Design the stop that saves a toy's three chest switches from hard thumbs. We need 30,000 a year.

Datum: the key board's front face, on the dial's axis; x across, y up, z forward.

- Four shell bosses, 5.5 mm across, end at z 1.5, at x ±17, y +14.2 and −14.3. Screws of 2.6 mm come through the board into them.
- The board's sides stand at x ±22, with a tongue out to ±33 between y −7.8 and +2.0.
- The dial's flange is 34 mm across. Its back must be stopped at z 6.5.
- Two button flanges, 15 mm across, at x ±27.5, y −2.8, must be stopped at z 3.45.
- A 12 mm square encoder stands on the axis, and a 6 mm square switch behind each button.

A thumb pushes with 50 N. The switch takes 12 N, so 38 N reaches your part. It must find its place on the board before the screws go in.

The part has to catch three flanges at two heights and pass 38 N, by the board and its screws, to four bosses. I make it as one ABS moulding: a 1.5 mm web that fills the gap between board and bosses, with three rings standing on it.

The rings are as wide as the flanges and open inside, 31.2 and 12.2 mm across at the board, which clears encoder and switches. Their walls are about 1.2 to 1.3 mm at the tip, with 1.5 degrees of draft.

The button rings lie 10.5 mm outside the screws, so a push there bends the web with 38 N × 10.5 mm = 0.4 N m. Two ribs on each side, 1.6 mm thick, tie them to the dial's ring, and the board behind shares the load.

Four pegs, 1.6 mm at the tip, drop into the inside corners beside the board's tongues and hold the frame in place. Shallow cups round the screw holes then find the bosses.

The model, in build123d:

```python
"""Key frame. The brief's datum lies at (0, DIAL_Y, KEY_Z) here; the axes point the same way."""

from functools import cache
from math import radians, tan
from build123d import *

DRAFT = 0.6  # ribs and bores
BOSS_DRAFT = 1
BIG = dict(d=2.6, pilot=2.1, clear=2.9, boss=5.5, well=5.6, tube=8.6, head=4.9, high=2.16)  # thread-forming screw 2.6


def pair(*places):
    """Each place on the left and on the right."""
    return [(hand * x, *rest) for x, *rest in places for hand in (1, -1)]


DIAL_Y = 55.3
DIAL_PUSH = 0.5
DIAL_SLEEVE = 26.8
DIAL_FLANGE = 34
BUTTONS = pair((27.5, 52.5))
BUTTON_FLANGE = 15
BUTTON_PUSH = 0.25
FLANGE = 1.3
REST_GAP, OVERTRAVEL = 0.4, 0.6  # before a flange at rest, and behind it when its switch has closed
DIAL_SHOULDER = DIAL_SLEEVE - REST_GAP
KEY_Z, KEY_FRAME, KEY_SCREWS = 17.5, 1.5, pair((17, 69.5), (17, 41))  # front of the key board
KEY_PEGS = pair((23.1, 58.4), (23.1, 46.4))  # they stand in the key board's inside corners
TACT_HIGH = 4.3  # 6 x 6 tact switch


def slope(angle):
    return tan(radians(angle))


def posts(places, d, tip, root, draft=BOSS_DRAFT, mode=Mode.ADD):
    """Round posts or holes along z, d across at the tip and growing toward the root."""
    long = abs(root - tip)
    radii = (d / 2, d / 2 + long * slope(draft))
    with Locations(*[(x, y, (tip + root) / 2) for x, y in places]):
        if draft:
            Cone(*(radii if root > tip else radii[::-1]), long, mode=mode)
        else:
            Cylinder(d / 2, long, mode=mode)


def holes(places, d, start, end, draft=0):
    posts(places, d, start, end, draft, Mode.SUBTRACT)


def ribs(spans, tip, root, mode=Mode.ADD):
    """Drafted ribs or pockets along z; each span is (x0, x1, y0, y1) at the tip."""
    grow = 2 * abs(root - tip) * slope(DRAFT)
    for x0, x1, y0, y1 in spans:
        middle, wide, high = ((x0 + x1) / 2, (y0 + y1) / 2), abs(x1 - x0), abs(y1 - y0)
        loft([Pos(*middle, tip) * Face.make_rect(wide, high), Pos(*middle, root) * Face.make_rect(wide + grow, high + grow)], ruled=True, mode=mode)


def both(*spans):
    return [(hand * x0, hand * x1, y0, y1) for x0, x1, y0, y1 in spans for hand in (1, -1)]


BOSS_FLOOR = KEY_Z + KEY_FRAME


@cache
def make_key_frame():
    """Three rings on a web. A hard push squeezes a control's cushion by OVERTRAVEL, at about 12 N;
    then its flange lands on its ring, and the rest goes past the switch into the shell's four bosses."""
    button_stop = KEY_Z + TACT_HIGH - BUTTON_PUSH
    with BuildPart() as frame:
        with BuildSketch(Plane.XY.offset(KEY_Z)):
            with Locations((0, DIAL_Y)):
                Circle(DIAL_FLANGE / 2 + 1.5)
            with Locations((0, BUTTONS[0][1])):
                SlotCenterToCenter(2 * BUTTONS[0][0], BUTTON_FLANGE + 0.3)
            for screw in KEY_SCREWS:
                SlotCenterPoint((Vector(screw) + Vector(0, DIAL_Y)) / 2, screw, BIG["tube"])
        extrude(amount=KEY_FRAME)
        posts(KEY_SCREWS, BIG["tube"] - 0.3, BOSS_FLOOR + 1.2, BOSS_FLOOR)  # cups that find the bosses
        holes(KEY_SCREWS, BIG["boss"] + 0.15, BOSS_FLOOR, BOSS_FLOOR + 1.2, 15)
        ribs(both(*[(DIAL_FLANGE / 2 - 2, BUTTONS[0][0] - 3, BUTTONS[0][1] + y - 0.8, BUTTONS[0][1] + y + 0.8) for y in (-4, 4)]), button_stop - OVERTRAVEL - 0.2, KEY_Z + 1)
        for places, d, top in (([(0, DIAL_Y)], DIAL_FLANGE, DIAL_SHOULDER - FLANGE - DIAL_PUSH), (BUTTONS, BUTTON_FLANGE, button_stop)):
            posts(places, d, top - OVERTRAVEL, KEY_Z + 1, 1.5)
            holes(places, d - 2.8, KEY_Z, top, 1.5)
        holes(KEY_SCREWS, BIG["clear"], KEY_Z, BOSS_FLOOR)
        posts(KEY_PEGS, 1.6, KEY_Z - 2.8, KEY_Z, 3)
    return frame.part


result = make_key_frame()
```
